- Outer cover for the left side of a spraying drone's tank cage. It takes knocks from hoses and boots, not flight loads.
- It lies on a flat aluminium sheet. Datum: y aft from the rotor centre, z up from the ground.
- Room: y −280 to 300, z 680 to 1,020; free outward.
- M5 nuts in or behind the sheet for this cover (y, z): −196, −160, −76, −40, 44, 80 at 847; −178, −58, 62 at 982; −154, −34, 86 at 695; (213, 838); (255, 730).
- Structural M5 screws, heads 9.5 mm, must bear on the metal and stay reachable: y −178, −58, 62, 200, 255 at z 695; y 283 at z 730, 858, 985.
- Sun, rain, crop chemicals, 40 K temperature swings.
- Ten a year, on a small tooling budget.

Ten covers a year justify only a one-sided tool, so this is vacuum formed from 2.3 mm ASA, which stands up to sunlight, and trimmed on a router.

A flat sheet of 568 × 318 mm would drum and dent. Eight ribs and a triangular boss, raised 14 mm, stiffen it. Their sides slope 30° so that the sheet draws without thinning badly and lifts off the tool. Six slots between the ribs take out about 0.1 kg.

ASA grows more than aluminium: roughly 72 × 10⁻⁶ × 568 × 40 = 1.6 mm over the length, or 0.8 mm each way from the middle. The fourteen fixing holes are therefore 6.6 mm for M5 screws. Eight 12 mm holes let the structural screw heads pass through and clamp metal, so creeping plastic can't loosen the cage.

The model, in CadQuery:

```python
"""Left ribbed side, drawn flat: x is the brief's y (aft), y is its z (up), and z points outward from 0 on the aluminium sheet."""

import math
import cadquery as cq


def tan(degrees):
    return math.tan(math.radians(degrees))


def grid(xs, ys):
    return [(x, y) for x in xs for y in ys]


CLEAR = {3: 3.4, 4: 4.5, 5: 5.5, 6: 6.6, 8: 9}
CAGE_REAR = 296
FLOOR_SCREWS, FLOOR_SCREW_Z, HEAD_HOLE = (-178, -58, 62, 200, 255), 695, 12
BULKHEAD_SCREWS = (730, 858, 985)
BULKHEAD_SCREW_IN = 13
RIBBED_Y, RIBBED_Z, RIBBED_WALL = (-272, CAGE_REAR), (682, 1000), 2.3
RIBS, RIB_W, RIB_H, RIB_DRAFT, RIB_Z = (-238, -118, 2, 122), 44, 14, 30, ((692, 842), (852, 992))
RIB_SLOTS, RIB_SLOT_W, RIB_SLOT_Z = (-178, -58, 62), 64, ((712, 826), (868, 962))
RIB_SCREWS = grid([y + v for y in RIB_SLOTS for v in (18, -18)], (847,)) + grid(RIB_SLOTS, (982,)) + [(213, 838), (255, 730)]
RIB_FEET = [y + 24 for y in RIB_SLOTS]
GUSSET = [(154, 975), (272, 975), (213, 835)]
RIB_R, GUSSET_R, SLOT_R = 16, 14, 7

FRAME_SCREWS = grid(FLOOR_SCREWS, (FLOOR_SCREW_Z,)) + grid((CAGE_REAR - BULKHEAD_SCREW_IN,), BULKHEAD_SCREWS)
TRIM_SCREWS = RIB_SCREWS + grid(RIB_FEET, (FLOOR_SCREW_Z,))  # these hold only the ribbed sides; the frame screws' heads pass through those and bear on metal


def ribs(skin):
    """The ribs and the gusset as they stand on the forming tool, grown by skin."""
    spread = skin * tan(45 - RIB_DRAFT / 2)
    base = cq.Workplane("XY", origin=(0, 0, skin))
    outlines = [
        base.pushPoints(grid(RIBS, ((z0 + z1) / 2,)))
        .rect(RIB_W - 2 * RIB_R, z1 - z0 - 2 * RIB_R)
        .offset2D(RIB_R + spread)
        .extrude(RIB_H, taper=RIB_DRAFT)
        for z0, z1 in RIB_Z
    ]
    # each call needs its own workplane, so that no outline is left pending
    raised = (
        cq.Workplane("XY", origin=(0, 0, skin))
        .polyline(GUSSET)
        .close()
        .offset2D(-GUSSET_R)
        .offset2D(GUSSET_R + spread)
        .extrude(RIB_H, taper=RIB_DRAFT)
    )
    for outline in outlines:
        raised = raised.union(outline)
    return raised.faces(">Z").edges().fillet(4 + skin)


# the flat sheet with its screw holes
side = (
    cq.Workplane("XY")
    .moveTo(sum(RIBBED_Y) / 2, sum(RIBBED_Z) / 2)
    .rect(RIBBED_Y[1] - RIBBED_Y[0], RIBBED_Z[1] - RIBBED_Z[0])
    .pushPoints(TRIM_SCREWS)
    .circle(CLEAR[6] / 2)
    .pushPoints(FRAME_SCREWS)
    .circle(HEAD_HOLE / 2)
    .extrude(RIBBED_WALL)
)

# slots between the ribs
for z0, z1 in RIB_SLOT_Z:
    side = side.cut(
        cq.Workplane("XY")
        .pushPoints(grid(RIB_SLOTS, ((z0 + z1) / 2,)))
        .rect(RIB_SLOT_W, z1 - z0)
        .extrude(RIBBED_WALL)
        .edges("|Z")
        .fillet(SLOT_R)
    )

result = side.union(ribs(RIBBED_WALL)).cut(ribs(0))
```
